- Floating half of a 37-way blind connector, up to 280 V; V-0, 0 to 40 °C; 3,000 a year.
- Datum, mm: centre of its mounting face; x across, y up, z towards the bay.
- Pins: 3.6 thick at (-8.55, -13.2), (4.15, -13.2), (-4.15, -25.3), (8.55, -25.3); nine size 12 at 7.6 pitch, rows y 13.4, 20.1, 26.8; 24 size 20 at 3.8 pitch, four rows 3.3 apart round y 1.3. Rows are staggered.
- Two tapered posts, 12 long: triangle (9.6, 35), (14.3, 27), (14.3, 35) grown by 1, and its half-turn twin.
- Screws at y ±40.2: shoulders 6 thick and 3.4 long, heads 13. Shift 1.25 each way.
- Large sockets, 5.5 thick: noses at z 10, for earth (8.55, -25.3) at z 14. Size 20 noses at z 7.
- A retainer 30.3 x 61.7, 9.35 deep, closes the back.
- Room: 34.1 wide in front; 36.3 x 64.5 behind.

Thirty-seven cavities in one insulating piece call for moulding, and PBT with 30% glass in a V-0 grade keeps its size and doesn't feed a fire.

The flange is 3 thick, 0.4 less than the shoulders, so tight screws leave it free. Its ears have open slots 8.5 wide: 6 + 2 x 1.25. Two three-cornered sockets take the posts and have mouths chamfered 0.7, so the posts draw the housing into line.

The large cavities rise to z 16 and narrow to an entry of 4.2. That passes a 3.6 pin but stops the 5.5 socket, and live metal lies 6 behind the mouth.

Seven arms snap behind the retainer. Each is 1.2 thick and bends about 0.55 over 9.5, a strain of 1.5 x 1.2 x 0.55 / 9.5² = 1.1%, acceptable for a single snap. Windows above the barbs let the mould form them without slides.

The part in build123d (millimetres):

```python
"""Connector housing."""

from math import radians, tan
from build123d import *

FLANGE_W, FLANGE_H, FLANGE_T, FLANGE_R = 34, 67, 3, 2
LUG_W, LUG_H, FLOAT_PITCH = 20.6, 85, 80.4
FLOAT = 1.25  # each way
SHOULDER_D = 6
POWER = [((i - 0.5) * 12.7 + side * 2.2, y) for side, y in ((-1, -13.2), (1, -25.3)) for i in range(2)]
AUX = [((i - 1 + side / 4) * 7.6, 20.1 + j * 6.7) for j, side in ((-1, -1), (0, 1), (1, -1)) for i in range(3)]
SIGNAL_Y, SIGNAL_W, SIGNAL_H, SIGNAL_R, SIGNAL_TOP = 1.3, 26.4, 14.6, 3.6, 11
SIGNAL = [((i - 2.5 - (-1) ** j / 4) * 3.8, SIGNAL_Y + (j - 1.5) * 3.3) for j in range(4) for i in range(6)]
EARTH_NOSE, LIVE_NOSE, AUX_NOSE, SIGNAL_NOSE, END_PLAY = 14, 10, 12, 7, 0.15
POWER_CAVITIES = [(places, 16, nose, 6.2, 4.2, 6) for places, nose in ((POWER[:3], LIVE_NOSE), (POWER[3:], EARTH_NOSE))]
SMALL_CAVITIES = [(AUX, 14, AUX_NOSE, 4.2, 2.8, 3.7), (SIGNAL, SIGNAL_TOP, SIGNAL_NOSE, 2.4, 1.3, 2.1)]
CAVITIES = POWER_CAVITIES + SMALL_CAVITIES
TUBE_D, ROOT_R, EDGE_R = (9.5, 9.5, 6.2), 0.4, 0.25
GUIDE, GUIDE_R, GUIDE_WALL, GUIDE_TOP = [(9.6, 35), (14.3, 27), (14.3, 35)], 2.7, 1.6, 16
GUIDE_LEAD_IN = 0.7  # catches a post that comes 2.5 aside
DRAFT = 1
ARM_X, ARM_END, ARM_WINDOW, ARM_W, ARM_PITCH = 15.3, 31, 1.15, 8.5, 12.2  # the snap arms' windows
ARMS = [(side * ARM_X, top - i * ARM_PITCH, turn, ARM_W) for side, top, turn in ((1, 8.6, 0), (-1, 19.5, 180)) for i in range(3)]
ARMS += [(2.1, -ARM_END, -90, 3.5)]  # place, turn, width
ARM_T, ARM_L, ARM_TIP, ARM_TAPER, BARB, RIB_W = 1.2, 9.5, 2.5, 3, 0.7, 12
RETAINER_T = 2.5
UP = (Align.CENTER, Align.CENTER, Align.MIN)


def span(x, y, z, mode=Mode.ADD):
    """A box between three pairs of coordinates."""
    with Locations((sum(x) / 2, sum(y) / 2, sum(z) / 2)):
        return Box(abs(x[1] - x[0]), abs(y[1] - y[0]), abs(z[1] - z[0]), mode=mode)


def snap_arm(width, inside=None):
    """An arm whose inner face is x = 0; with `inside`, the room of the mould blade that forms its barb."""
    tip = -ARM_L - ARM_TIP
    with BuildPart() as arm:
        with BuildSketch(Plane.XZ):
            Polygon(*inside or [(0, 0), (-0.1, -ARM_L), (-BARB, -ARM_L), (-BARB + 0.01, -ARM_L - 0.5), (0.15, tip), (ARM_T - 0.2, tip), (ARM_T, 0)], align=None)
        extrude(amount=width, both=True)
        with BuildSketch(Plane.YZ):
            Trapezoid(width, -tip, 90 - ARM_TAPER, rotation=180, align=(Align.CENTER, Align.MIN))
        extrude(amount=width, both=True, mode=Mode.INTERSECT)
    return arm.part


ARM_PLACES = [(Location((x, y), turn), width) for x, y, turn, width in ARMS]


def bore_of(cavity):
    """The room of one contact, from the back of the flange up to the closed entry."""
    _, _, nose, _, _, d = cavity
    return Cone(d / 2 + 0.012 * nose, d / 2, nose + END_PLAY, align=UP, mode=Mode.PRIVATE)


def tube(d, top):
    """The tube round one cavity, rounded at its root and its tip."""
    tip, foot = d / 2 - (top - FLANGE_T) * tan(radians(1.5 * DRAFT)), d / 2 + 1.5 * ROOT_R
    with BuildPart() as solid:
        with BuildSketch(Plane.XZ) as half:
            Polygon((0, 0), (foot, 0), (foot, FLANGE_T), (d / 2, FLANGE_T), (tip, top), (0, top), align=None)
            fillet(half.vertices().sort_by_distance((d / 2, FLANGE_T))[0], ROOT_R)
            fillet(half.vertices().sort_by_distance((tip, top))[0], EDGE_R)
        revolve(axis=Axis.Z)
    return solid.part


def guides(r):
    with BuildSketch() as pair:
        with PolarLocations(0, 2):
            Polygon(*GUIDE, align=None)
        offset(amount=r)
    return pair.sketch


with BuildPart() as housing:
    with BuildSketch() as flange:
        Rectangle(FLANGE_W, FLANGE_H)
        Rectangle(LUG_W, LUG_H)
        with PolarLocations(0, 2):
            Rectangle(FLANGE_W / 2, GUIDE[-1][1] + GUIDE_R, align=(Align.MIN, Align.MIN))
        *corners, under_guide, under_other = flange.vertices().sort_by(lambda v: v.X * v.Y)
        fillet([under_guide, under_other], GUIDE_R)
        fillet([flange.vertices().sort_by_distance(v)[0] for v in corners], FLANGE_R)
        with GridLocations(0, FLOAT_PITCH + LUG_W, 1, 2):  # open slots, in which it floats on the screws' shoulders
            SlotCenterToCenter(LUG_W, SHOULDER_D + 2 * FLOAT, rotation=90, mode=Mode.SUBTRACT)
    extrude(amount=FLANGE_T)
    # block round the signal cavities
    with BuildSketch(Plane.XY.offset(FLANGE_T)) as block:
        with Locations((0, SIGNAL_Y)):
            Rectangle(SIGNAL_W, SIGNAL_H)
        chamfer([v for v in block.vertices() if v.X * v.Y < 0], SIGNAL_R)
        fillet(block.vertices(), SIGNAL_R)
    extrude(amount=SIGNAL_TOP - FLANGE_T, taper=DRAFT)
    rims = housing.edges(Select.LAST).group_by(Axis.Z)
    fillet(rims[0] + rims[-1], EDGE_R)
    # guide sockets for the bay's tapered posts
    extrude(Pos(0, 0, FLANGE_T) * guides(GUIDE_R), GUIDE_TOP - FLANGE_T, taper=DRAFT)
    extrude(Pos(0, 0, GUIDE_TOP) * guides(GUIDE_R - GUIDE_WALL), FLANGE_T - GUIDE_TOP, taper=DRAFT, mode=Mode.SUBTRACT)
    chamfer(housing.edges(Select.LAST).group_by(Axis.Z)[-1], GUIDE_LEAD_IN)
    for (places, top, *_), d in zip(CAVITIES, TUBE_D):
        add([Pos(place) * tube(d, top) for place in places])
    for cavity in CAVITIES:
        places, top, _, mouth, entry, _ = cavity
        with Locations(*[(x, y, top) for x, y in places]):
            CounterSinkHole(entry / 2, mouth / 2, top, counter_sink_angle=90)
        add([Pos(place) * bore_of(cavity) for place in places], mode=Mode.SUBTRACT)
    # snap arms, each under its window, and a rib that locates the retainer
    for place, width in ARM_PLACES:
        add(place * snap_arm(width))
        with Locations(place):
            Box(ARM_WINDOW, width, FLANGE_T, align=(Align.MAX, Align.CENTER, Align.MIN), mode=Mode.SUBTRACT)
    span((-RIB_W / 2, RIB_W / 2), (ARM_END, ARM_END + ARM_T), (-RETAINER_T, 0))

result = housing.part
```
